A depth camera looks out through the nose of our robot. I need the frame that holds its window and finishes the hole in the wall.

All positions are from the centre of that hole, which is 92.4 × 27.4 mm with half-round ends, in a 2 mm aluminium wall. The window is a 2 mm acrylic plate, 80 × 18 mm, also with half-round ends; it should be safe from scrapes along walls. The camera's face lies 3 mm behind the wall's inner side and must not be touched. Its lenses are 8 mm wide and reach 36 mm to the side.

Above, the flange of another fitting begins 17.5 mm from the centre. The frame is put in from behind, before the wall is lowered over the camera. No load but knocks. One per robot, 200 a year.

This is a small frame with steps on both sides and thin ledges. At 200 a year I print it from PA12 powder and bond it in place.

The front part is 92 × 27 mm, which leaves 0.2 mm all round in the wall. It stands 1 mm proud with a rounded edge. The window drops into a pocket of 80.4 × 18.4 mm from the front and ends level with the wall, so the rim takes a scrape first.

Behind the window, a ledge leaves an opening of 77 × 15 mm. That supports the plate by 1.5 mm all round and still clears lenses that reach 36 mm out.

The flange behind the wall is 2 mm thick, so 1 mm of air remains to the camera. It is 104 mm long, where there is room to bond it, but only 31 mm high: its edge at 15.5 mm clears the fitting above.

The part in CadQuery (millimetres):

```python
"""Camera bezel."""

import cadquery as cq

shell_t = 2
cup_wall = 2
bezel_w = 92
bezel_h = 27
window_w = 80
window_h = 18
gap = 0.2  # play all round the window in its pocket

# flange and raised bezel
bezel = (
    cq.Workplane("XY")
    .slot2D(bezel_w + 12, bezel_h + 4)
    .extrude(-cup_wall)
    .faces(">Z")
    .workplane()
    .slot2D(bezel_w, bezel_h)
    .extrude(shell_t + 1)
    .faces(">Z")
    .edges()
    .fillet(1)
)

# window pocket and the opening behind it
bezel = (
    bezel.faces(">Z")
    .workplane()
    .slot2D(window_w + 2 * gap, window_h + 2 * gap)
    .cutBlind(-(shell_t + 1))
    .faces(">Z")
    .workplane()
    .slot2D(window_w - 3, window_h - 3)
    .cutThruAll()
)

result = bezel
```
